Each arm of a cargo quadcopter starts as a carbon tube, 40 h9 outside and 36 inside, held between two flat plates 46 mm apart. Design the piece that holds it.

Datum: the aircraft's centre, x along the tube's axis, midway between the plates.
- Tube's inner end: x = 102. Its leads run on inboard to a plug that ends at x = 78.
- M5 bolts pass upright through both plates at x = 104, 150.8 and 202.8, 26 mm each side of the axis. One more passes through the tube at x = 128.
- Two screw heads, 6.6 across and 2.9 high, hang under the upper plate at x = 184, 15 mm each side.
- A fairing lies on the outer end at x = 208.8.

The rotor at x = 950 lifts up to 353 N. The tube must neither turn nor creep out. We need 400 a year.

At the mouth the tube bends with 353 x (950 - 208.8) = 262 N m. Spread over a bore 106.8 mm long, that puts about 2.5 kN on the inner end, so I use the whole length up to the fairing.

The piece is milled from 6061: a bar 46 mm square that touches both plates, with 12 mm ribs, 62 mm across, only where the bolt pairs pass. About 3 mm of metal stays over the 40.06 mm bore.

One side is slit by 1.5 mm. The three bolts on that side cross the slit and pinch the tube, so no extra clamp screws are needed. The hole at x = 128 is only 5.1 mm, so its bolt sets the tube's angle and keeps it in.

A 4 mm floor stops the tube, with a 34 mm opening for the leads. Two pockets, 8 mm across and 3.5 deep, clear the screw heads. Rib corners have 6.6 mm radii for the cutter.

The part in FreeCAD (millimetres):

```python
"""Root clamp. Passes an arm's bending into both plates; x runs out from the body's centre. The three bolts across its slit pinch the tube, and the arm bolt clocks it."""

import math
import FreeCAD as App
import Part
from FreeCAD import Vector


def sind(angle):
    return math.sin(math.radians(angle))


ARM_D = 40
CLEAR = {3: 3.4, 4: 4.5, 5: 5.5, 6: 6.6}  # ISO 273 clearance holes
LEAD_IN = 0.5
SLIT, CLAMP_PLAY = 1.5, 0.06  # the slit and the bore's play on the tube, before the clamp is drawn up
CLAMP_W, CLAMP_H, CLAMP_RIB, CLAMP_FLOOR = 62, 23, 12, 4  # the root clamp: over its ribs, half its height
LEG_Y, ROOT_PITCH = 125, 52
SOCKET_R = LEG_Y / sind(45)
CLAMP_RS = (104, SOCKET_R - ROOT_PITCH / 2, SOCKET_R + ROOT_PITCH / 2)
CLAMP_FROM, CLAMP_TO = CLAMP_RS[0] - CLAMP_RIB / 2, CLAMP_RS[2] + CLAMP_RIB / 2
TUBE_ROOT_R = CLAMP_FROM + CLAMP_FLOOR
ARM_BOLT_R, ARM_BOLT_HOLE = 128, 5.1  # an M5 bolt through clamp and tube stands the motor upright and keeps the arm in
HEAD_ROOM_D, HEAD_ROOM_DEPTH = 8, 3.5  # in the clamp's top, for the two screw heads under the upper plate
LUG_R = 184
LUG_PITCH = 30
SLEEVE_WAY = 34
RIB_FILLET = 6.6


def turned(*points):
    """A piece of revolution about z from its half section (radius, z)."""
    section = [Vector(r, 0, z) for r, z in points]
    face = Part.Face(Part.makePolygon(section + section[:1]))
    return face.revolve(Vector(0, 0, 0), Vector(0, 0, 1), 360)


def clamp_blank():
    """The root clamp before it is bored: a square bar with a rib for each pair of bolts."""
    bar = Part.makeBox(CLAMP_TO - CLAMP_FROM, 2 * CLAMP_H, 2 * CLAMP_H, Vector(CLAMP_FROM, -CLAMP_H, -CLAMP_H))
    ribs = [Part.makeBox(CLAMP_RIB, CLAMP_W, 2 * CLAMP_H, Vector(r - CLAMP_RIB / 2, -CLAMP_W / 2, -CLAMP_H))
            for r in CLAMP_RS]
    blank = bar.multiFuse(ribs).removeSplitter()
    corners = [e for e in blank.Edges
               if e.BoundBox.ZLength > 2 * CLAMP_H - 0.01
               and abs(e.CenterOfMass.y) < CLAMP_H + 1
               and CLAMP_FROM + 1 < e.CenterOfMass.x < CLAMP_TO - 1]
    return blank.makeFillet(RIB_FILLET, corners)


CLAMP_BOLTS = [(r, s * ROOT_PITCH / 2) for r in CLAMP_RS for s in (1, -1)]
HEAD_ROOMS = [(LUG_R, s * LUG_PITCH / 2, CLAMP_H) for s in (1, -1)]


def tube_bore(depth, d=ARM_D + CLAMP_PLAY):
    """The room for a tube under z = 0, with its lead-in."""
    r = d / 2
    return turned((0, 0), (0, -depth), (r, -depth), (r, -LEAD_IN), (r + LEAD_IN, 0))


def through_hole(x, y, d):
    return Part.makeCylinder(d / 2, 2 * CLAMP_H + 2, Vector(x, y, -CLAMP_H - 1))


clamp = clamp_blank()

bore = tube_bore(CLAMP_TO - TUBE_ROOT_R)
bore.Placement = App.Placement(Vector(CLAMP_TO, 0, 0), App.Rotation(Vector(0, 1, 0), 90))
clamp = clamp.cut(bore)
clamp = clamp.cut(Part.makeCylinder(SLEEVE_WAY / 2, CLAMP_FLOOR + 2, Vector(CLAMP_FROM - 1, 0, 0), Vector(1, 0, 0)))

clamp = clamp.cut(Part.makeBox(CLAMP_TO - CLAMP_FROM + 2, CLAMP_W, SLIT, Vector(CLAMP_FROM - 1, 0, -SLIT / 2)))

for x, y in CLAMP_BOLTS:
    clamp = clamp.cut(through_hole(x, y, CLEAR[5]))
clamp = clamp.cut(through_hole(ARM_BOLT_R, 0, ARM_BOLT_HOLE))
for x, y, z in HEAD_ROOMS:
    clamp = clamp.cut(Part.makeCylinder(HEAD_ROOM_D / 2, HEAD_ROOM_DEPTH + 1, Vector(x, y, z - HEAD_ROOM_DEPTH)))

result = clamp.removeSplitter()
Part.show(result)
```
